Each corner of a welding table's frame needs a piece that a leg bolts up to. Datum is the leg's axis, at the underside. The frame corner above is two 60 mm wide tubes whose outer faces lie 39 mm from that axis on two sides. The leg's rim, 76.2 mm outside and 67 inside, bears on the underside.

An M20 x 2.5 screw comes up on the axis, its tip 18 mm above the underside, with 85 kN of preload; it must not touch the tubes. Two 5 mm pins, 19 mm either side of the axis and always in line with the table's length, stand 6 mm proud of the rim. A knock on the wheel adds up to 840 N m. One item must fit all four corners. We need 4,000 a year.

One item for four corners means that it gets turned by quarters, while the leg's pins keep their direction. So I drill two pairs of 5 mm holes on the 19 mm radius, at right angles, 12 deep.

The plate is S355, laser cut from 22 mm stock and tapped, and 20 mm thick once faced. The screw gets 17 mm of thread after a 1 mm relief at the mouth, and stops 2 mm short of the tubes. The thread's cylinder sees 85,000 / (π x 20 x 17) = 80 N/mm² in shear.

The outline is 145 mm square with 4 mm corners, flush with the frame's outer faces, so the leg's rim lies 0.9 mm inside the edge. On the other two sides it runs 85 mm past the tubes' inner faces, which gives long weld seams away from the thread. The underside is faced after welding, so the leg stands square. That takes off 2 mm, so the relief is first cut 3 deep and the pin holes 14; all other depths here count from the faced underside.

The part in build123d (millimetres):

```python
"""Corner connector, as faced after welding."""

from build123d import *

CONNECTOR, CONNECTOR_T, CORNER_R = 145, 20, 4
LEG_INSET = 39
THREAD_D = 20
THREAD_SINK = 22
SINK_DEPTH = 1
DOWEL_D = 5
DOWEL_RADIUS, DOWEL_DEPTH = 19, 12
CORNER_CENTRE = (CONNECTOR / 2 - LEG_INSET, CONNECTOR / 2 - LEG_INSET)  # from the leg's axis
UNDERSIDE = Plane.XY.rotated((180, 0, 0))
centre = CORNER_CENTRE

with BuildPart() as plate:
    with BuildSketch():
        with Locations(centre):
            RectangleRounded(CONNECTOR, CONNECTOR, CORNER_R)
    extrude(amount=CONNECTOR_T)
    with Locations(UNDERSIDE):
        CounterBoreHole(THREAD_D / 2, THREAD_SINK / 2, SINK_DEPTH, CONNECTOR_T)  # ISO M20 for the leg screw
        with PolarLocations(DOWEL_RADIUS, 4):
            Hole(DOWEL_D / 2, DOWEL_DEPTH)  # two pairs, so that it suits any corner

result = plate.part
```
